This shell covers the robot's chest and leaves room for arms, camera and neck. Datum: bench under the neck axis, x forward, z up, mm.

It stands over the belly shell, whose top edge at z=218 reaches 93 to each side and 114 forward. The frame offers two forward-facing M3 threads at x=85, y=±47, z=265.

Inside is a shoulder block: x to 49, y=±72, z=298 to 380, with tabs out to y=±78. The arms turn about x=0, z=342, on hubs up to 56 across. A 90×25 camera looks out from x=69, centred at z=352.5.

The neck's hub is 34 across. A stop in front of it reaches 31 out and up to z=386.5. A collar, 2.6 thick, covers the top and lands on the block with two 10 mm bosses at (48,±48). The neck turns above z=395. Yearly need: five.

The openings decide this shell. Each arm hole takes away the side behind x=58, from z=297 to 383, so block, tabs and hub stand free. The camera gets a 96 × 29 mm window, 3 mm larger than itself at each end and 2 mm above and below. The neck gets a half-round opening, 40 mm across and open behind, and the collar's bosses pass through 12 mm notches.

Little is left between window and arm hole, so a rib stands inside on each side, from y=44 to 52; beside the window, which cuts into it, it starts at y=48. At the arm hole's upper corner the cut runs nearly along the wall and would leave a feather edge. It is trimmed back to a land about 1 mm thick.

The wall is 2.4 mm, with an inward rib along the waist and 0.3 mm of gap to the belly. Two sunk M3 screws hold it. It is sintered in PA12, standing on the waist seam, with no mould to pay for.

CAD program (CadQuery, mm):

```python
"""Chest shell."""

import math
import cadquery as cq

SIDES = (1, -1)
WALL = 2.4  # shells
GAP = 0.3  # between printed pieces
GLUE = 0.1  # screw holes are cut so much deeper than the grip
CLEAR = {2: 2.3, 2.2: 2.5, 2.5: 2.9, 2.9: 3.2, 3: 3.4, 5: 5.5}  # clearance holes
HEAD_ROOM = {2: 4.4, 2.2: 4.8, 2.5: 5.1, 2.9: 6.1, 3: 6.3}  # counterbores
GRIP = 4  # plastic under the head of an M2.5 x 8 or M3 x 10
BLOCK_Z = (298, 380)
CAMERA_AT = (44, 352.5)
NECK_HOLE = 40
TORSO = [(58, 18, 22, 2.3), (62, 38, 46, 2.3), (70, 59, 70, 2.3), (81, 76, 90, 2.3), (94, 88, 105, 2.3),
         (110, 96, 116, 2.35), (128, 100, 123, 2.4), (154, 101, 126, 2.5),
         (190, 97, 122, 2.6), (218, 93, 114, 2.7), (265, 88, 100, 3), (305, 85, 82, 3.6), (338, 83, 70, 4.6), (390, 81, 63, 5)]
TORSO_BACK, TORSO_MID, SHOULDER_ROUND = -52, -4, 32
WAIST_Z, SEAM_RIB = 218, (2.4, 6)
CHEST_SCREW = (85, 47, 265)  # where the shell meets the frame
ARM_HOLE_X, ARM_HOLE_Z, ARM_HOLE_R, ARM_HOLE_Y = 58, (297, 383), 18, 52
STRAP_EDGE = (57, 71)  # seen from above the straps narrow toward the back: y behind, and at the arm hole's front
CHEST_HEM = [(74.5, -37), (69, -28), (59, -13), (52.5, 0), (60, 13), (66, 21), (68, 26)]  # under the collar
WINDOW = (96, 29)
WINDOW_RIB, WINDOW_RIB_W = [(53.5, 380), (53.5, 350), (76, 312), (76, 380)], 8  # inside, where the chest is narrow between window and arm hole: x, z
COLLAR_SCREW = (48, 48)
COLLAR_BACK = -22
COLLAR_NOTCH, NOTCH_STEPS = 12, [(0, 10), (1.5, 2.5)]  # in the chest, for the collar's bosses; a step blunts the front edge: forward, under the block's top
UPRIGHT = cq.Plane((0, 0, 0), xDir=(0, 0, 1), normal=(1, 0, 0))  # lofts that rise
FAR = 400

CHEST_SCREWS = [(s * CHEST_SCREW[1], CHEST_SCREW[2]) for s in SIDES]  # y, z


def round_between(places, d, low, high):
    """A boss or a hole at each place (y, z), from low to high along x."""
    return cq.Workplane("YZ", origin=(low, 0, 0)).pushPoints(places).circle(d / 2).extrude(high - low)


def section(x, y0, y1, z0, z1, n, mid):
    """The outline across X at x: y0 to y1 wide at height mid, z0 to z1 high. n (above, below): 2 an ellipse, 6 nearly square."""
    y, half, edges = (y0 + y1) / 2, (y1 - y0) / 2, []
    for high, power in zip((z1 - mid, z0 - mid), n):
        turns = [k * math.pi / 400 for k in range(401)]
        rise = [abs(math.sin(t)) ** (2 / power) if 0 < k < 400 else 0 for k, t in enumerate(turns)]
        fine = [cq.Vector(x, y + half * math.copysign(abs(math.cos(t)) ** (2 / power), math.cos(t)), mid + high * r) for t, r in zip(turns, rise)]
        run = [0]
        for a, b in zip(fine, fine[1:]):
            run.append(run[-1] + (b - a).Length)
        points = [fine[0]]
        for k in range(1, 12):
            s = run[-1] * k / 12
            i = sum(r <= s for r in run) - 1
            points.append(fine[i] + (fine[i + 1] - fine[i]) * ((s - run[i]) / (run[i + 1] - run[i])))
        points.append(fine[-1])
        ways = [cq.Vector(0, 0, way * high).normalized() * (run[-1] / 12) for way in (1, -1)]
        edges.append(cq.Edge.makeSpline(points, tangents=ways, parameters=list(range(13)), scale=False))
    return cq.Wire.assembleEdges(edges)


def rounded(s, radius):
    """Rows that close the last row s with a flat end, whose edge has that radius."""
    x, y0, y1, z0, z1, n, mid = s
    out = []
    for f in (1, 0.99, 0.97, 0.93, 0.87, 0.8, 0.7, 0.6, 0.5, 0.4, 0.3, 0.2, 0.12):
        edge = radius * (1 - f)
        out.append((x - radius * (1 - math.sqrt(1 - f * f)), y0 + edge, y1 - edge, z0 + edge, z1 - edge, n, mid))
    return out


def even(rows, count):
    """Rows at even steps, on curves that pass through the given ones and never overshoot them."""
    flat = [(*r[:5], r[5], r[5], r[6]) for r in rows]
    steps = [math.hypot(b[0] - a[0], max(abs(v - u) for u, v in zip(a[1:5], b[1:5]))) for a, b in zip(flat, flat[1:])]
    rates = [[(v - u) / h for u, v in zip(a, b)] for a, b, h in zip(flat, flat[1:], steps)]
    slopes = [rates[0], *([2 * p * q / (p + q) if p * q > 0 else 0 for p, q in zip(a, b)] for a, b in zip(rates, rates[1:])), rates[-1]]
    out = []
    for i in range(count):
        s, k = i * sum(steps) / (count - 1), 0
        while k < len(steps) - 1 and s > steps[k]:
            s, k = s - steps[k], k + 1
        t, h = s / steps[k], steps[k]
        r = [(1 + 2 * t) * (1 - t) ** 2 * a + t * (1 - t) ** 2 * h * p + t * t * (3 - 2 * t) * b + t * t * (t - 1) * h * q
             for a, b, p, q in zip(flat[k], flat[k + 1], slopes[k], slopes[k + 1])]
        out.append((*r[:5], (r[5], r[6]), r[7]))
    return out


def body(rows, at, count, wall=0.0):
    """A smooth solid through rows (x, y0, y1, z0, z1, n, mid).
    With wall: the same, so much smaller all round (larger, if negative)."""
    rows, moved = even(rows, count), []
    for k, r in enumerate(rows):
        a, b = rows[max(k - 1, 0)], rows[min(k + 1, count - 1)]
        leans = [math.atan2((b[i] - a[i]) * (-1) ** i, b[0] - a[0]) for i in range(1, 5)]
        lean = (max(leans) + min(leans)) / 2
        inward = [wall * (1 - math.sin(v) * math.sin(lean)) / max(math.cos(v), 0.2) for v in leans]
        moved.append((r[0] + wall * math.sin(lean), *(r[i] - inward[i - 1] * (-1) ** i for i in range(1, 5)), *r[5:]))
    return cq.Solid.makeLoft([section(*r).moved(cq.Location(at)) for r in moved])


def torso(wall=0.0):
    rows = [(z, -half, half, -min(front - 2 * TORSO_MID, -TORSO_BACK), front, n, TORSO_MID) for z, half, front, n in TORSO]
    return cq.Workplane(obj=body(rows[:-1] + rounded(rows[-1], SHOULDER_ROUND), UPRIGHT, 40, wall))


def arm_holes():
    hole = (
        cq.Workplane("XZ", origin=(ARM_HOLE_X - FAR / 4, -ARM_HOLE_Y, sum(ARM_HOLE_Z) / 2))
        .rect(FAR / 2, ARM_HOLE_Z[1] - ARM_HOLE_Z[0])
        .extrude(FAR / 4)
        .edges("|Y")
        .fillet(ARM_HOLE_R)
    )
    strap = (
        cq.Workplane("XY", origin=(0, 0, ARM_HOLE_Z[1] - ARM_HOLE_R))
        .polyline([(COLLAR_BACK, -FAR / 4), (ARM_HOLE_X, -FAR / 4), (ARM_HOLE_X, -STRAP_EDGE[1]), (COLLAR_BACK, -STRAP_EDGE[0])])
        .close()
        .extrude(FAR / 8)
    )
    return hole.union(strap).mirror("XZ", union=True)


def beyond_hem(hem):
    """What is trimmed off a shell round the upper corner of each arm hole, seen from in front and above."""
    corner = cq.Plane((ARM_HOLE_X - ARM_HOLE_R, 0, ARM_HOLE_Z[1] - ARM_HOLE_R), xDir=(0, 1, 0), normal=(1, 0, 1))
    return (
        cq.Workplane(corner)
        .workplane(offset=-ARM_HOLE_R)
        .spline(hem)
        .lineTo(FAR / 4, hem[-1][1])
        .lineTo(FAR / 4, hem[0][1])
        .close()
        .extrude(FAR / 8)
        .mirror("XZ", union=True)
    )


def shell_room(screws, seam):
    """The room inside the chest, less its screw bosses and the rib along the waist seam."""
    _, half, front, _ = next(row for row in TORSO if row[0] == WAIST_Z)
    rib = (
        cq.Workplane("XY", origin=(0, 0, seam - 1))
        .rect(FAR, FAR)
        .ellipse(front - SEAM_RIB[1], half - SEAM_RIB[1])
        .extrude(SEAM_RIB[0] + 1)
    )
    bosses = round_between(screws, 12, CHEST_SCREW[0], CHEST_SCREW[0] + GRIP + FAR / 8)
    return torso(WALL).cut(bosses).cut(rib)


window_ribs = (
    cq.Workplane("XZ", origin=(0, ARM_HOLE_Y, 0))
    .polyline(WINDOW_RIB)
    .close()
    .extrude(WINDOW_RIB_W)
    .mirror("XZ", union=True)
)
room = shell_room(CHEST_SCREWS, WAIST_Z + GAP).cut(window_ribs)

above_waist = cq.Workplane("XY", origin=(0, 0, WAIST_Z + GAP)).box(FAR, 2 * FAR, 2 * FAR, centered=(False, True, False))
shell = torso().intersect(above_waist).cut(room).cut(arm_holes()).cut(beyond_hem(CHEST_HEM))

window = (
    cq.Workplane("YZ", origin=(CAMERA_AT[0], 0, CAMERA_AT[1]))
    .rect(*WINDOW)
    .extrude(FAR / 8)
    .edges("|X")
    .fillet(2)
)
neck = cq.Workplane("XY", origin=(0, 0, BLOCK_Z[1])).circle(NECK_HOLE / 2).extrude(FAR / 8)
shell = shell.cut(window).cut(neck)

for x, low in NOTCH_STEPS:  # the collar's bosses pass through notches, open to the arm holes
    notches = (
        cq.Workplane("XY", origin=(x, 0, BLOCK_Z[1] - low))
        .pushPoints([(COLLAR_SCREW[0], s * (COLLAR_SCREW[1] + COLLAR_NOTCH)) for s in SIDES])
        .slot2D(3 * COLLAR_NOTCH, COLLAR_NOTCH, 90)
        .extrude(FAR / 8)
    )
    shell = shell.cut(notches)

# clearance holes under the screw heads, with counterbores above them
head = CHEST_SCREW[0] + GRIP
shell = shell.cut(round_between(CHEST_SCREWS, CLEAR[3], head - GRIP - GLUE, head + 1))
shell = shell.cut(round_between(CHEST_SCREWS, HEAD_ROOM[3], head, head + FAR / 8))

result = shell
```
